Design the front wheel that a rubber track runs round on a crop robot; 200 are needed a year. The belt's inner face wraps it at 103 mm radius, between two rows of lugs that are 28 mm apart and 26 mm high, and the wheel turns at 75 rpm on two 6004 bearings of clearance C4 (20 × 42 × 12) whose outer faces lie 24 mm either side of its mid-plane. In reverse at peak torque the track pulls it with 2 kN; it works in mud and rain, up to 30 K warmer than the assembly bench, and should be light.

Black acetal suits a wheel that runs wet: it doesn't rust and takes up little water. At 200 a year it is turned from bar, since a mould wouldn't pay.

The rim is 205.6 mm across and 24 wide, which leaves 2 mm to the lugs on each side. The hub is 48 wide and holds both bearings against a shoulder between them. At 1 kN each they press on the plastic with only 2 MPa.

The seats are the delicate point. They are bored to 41.76, 0.57% under the rings. Soaking takes away about 0.2% and 30 K of warmth 0.3%, so a little grip remains.

A recess 16 mm deep in the inner face leaves an 8 mm web and a 9 mm rim, and saves about 0.55 kg a wheel. The outer face has no recess, and a wider, 92 mm hub.

The model, in build123d:

```python
"""Idler."""

from build123d import *

BELT_IN = 103
WHEEL_D = 2 * BELT_IN - 0.4
RIM_W = 24
IDLER_HUB_D = 92
IDLER_HUB_W = 48
IDLER_BACK_HUB_D, RIM_T, RECESS_DEEP, RECESS_LAND = 60, 9, 16, 2  # each wheel is recessed on its inner face
BEARINGS = {"6004": (20, 42, 12, 27), "6201": (12, 32, 10, 18.4), "6804": (20, 32, 7, 23.8)}  # bore, outside, width, inner ring
LEAD_IN = 0.5
IN_ACETAL = 0.24  # 0.57% of the ring's diameter, for bearings of clearance C4; the seats gain 0.2% on the rings when soaked, and 0.3% over 30 K


def half_section(*corners):
    """To revolve about z. Each corner is diameter, z and perhaps a chamfer."""
    spots, points = [Vector(c[0] / 2, c[1]) for c in corners], []
    for k, (corner, spot) in enumerate(zip(corners, spots)):
        near = spots[k - 1], spots[(k + 1) % len(spots)]
        points += [spot + (n - spot).normalized() * corner[2] for n in near] if len(corner) > 2 else [spot]
    with BuildSketch(Plane.XZ) as half:
        Polygon(*points, align=None)
    return half.sketch


def wheel(d, hub_d, back_hub_d, hub_w, bearing):
    """A disc of black, weatherproof acetal that runs between the lug rows, with a bearing seat at each end of its hub."""
    _, outside, width, _ = BEARINGS[bearing]
    seat = outside - IN_ACETAL
    front, back = ([(outside - 5, hub_w / 2 - width), (seat, hub_w / 2 - width), (seat, hub_w / 2, LEAD_IN), (hub, hub_w / 2, 1), (hub, RIM_W / 2), (d, RIM_W / 2, 1)] for hub in (hub_d, back_hub_d))
    with BuildPart() as disc:
        revolve(half_section(*front, *[(c[0], -c[1], *c[2:]) for c in back[::-1]]), Axis.Z)
    return disc.part


blank = wheel(WHEEL_D, IDLER_HUB_D, IDLER_BACK_HUB_D, IDLER_HUB_W, "6004")
d = WHEEL_D
hub_d = IDLER_BACK_HUB_D

with BuildPart() as disc:
    add(blank)
    with BuildSketch(Plane.XY.offset(-RIM_W / 2)):
        Circle(d / 2 - RIM_T)
        Circle(hub_d / 2 + RECESS_LAND, mode=Mode.SUBTRACT)
    extrude(amount=RECESS_DEEP, mode=Mode.SUBTRACT)

result = disc.part
```
